We need 600 road wheels a year for a wooden push-along toy truck, four to each truck. Take the axle's centre line and the wheel's inner face as datums.

The axle is a 7.9 mm wooden dowel that ends 12 mm beyond the inner face. A nylon washer, 16 mm across, runs between that face and the chassis. The chassis underside hangs 11 mm below the axle centre and has to clear a rug edge 6 mm high. The deck passes over the rear wheels 21 mm above the axle centre.

A child may pull the wheel straight off its axle with 90 N, and will handle the rims all the time. The truck lives indoors, on hard floors and rugs.

Diameter comes first. The rug asks for a radius above 17 mm and the deck allows less than 21 mm. I take 19 mm, a 38 mm wheel, which leaves 8 mm under the chassis and 2 mm below the deck.

The wheel is routed from planed acacia board, so the grain runs across its face and the planing sets its thickness. It needs no tooling of its own.

The axle goes into a blind 8 mm hole and is glued. The hole is 12.5 mm deep, which leaves 0.5 mm for glue under the dowel's end. A thickness of 17 mm then keeps a 4.5 mm floor, and the outer face stays plain. Under a 90 N pull the glue sees 90 / (π x 7.9 x 12) = 0.3 MPa.

Both rims are rounded 3 mm for the hands. The flat left inside the rounding is 32 mm across, so the washer bears fully.

The model, in OpenSCAD:

```openscad
// Wheel.

$fn = 96;

HOLE = 8;                                   // drill for a glued dowel
GLUE_ROOM = 0.5;                            // under the end of a dowel
WHEEL_D = 38;
WHEEL_T = 17;
WHEEL_R = 3;
WHEEL_SEAT = 12;

eps = 0.01;

// A round board with the edges round both faces rounded.
module blank(d, thickness, r) {
    rotate_extrude()
        intersection() {
            translate([-d / 2, 0])
                offset(r = r) offset(delta = -r)
                    square([d, thickness]);
            translate([0, -eps])
                square([d, thickness + 2 * eps]);
        }
}

module wheel() {
    depth = WHEEL_SEAT + GLUE_ROOM;

    difference() {
        blank(WHEEL_D, WHEEL_T, WHEEL_R);
        translate([0, 0, -eps])
            cylinder(d = HOLE, h = depth + eps);
    }
}

wheel();
```
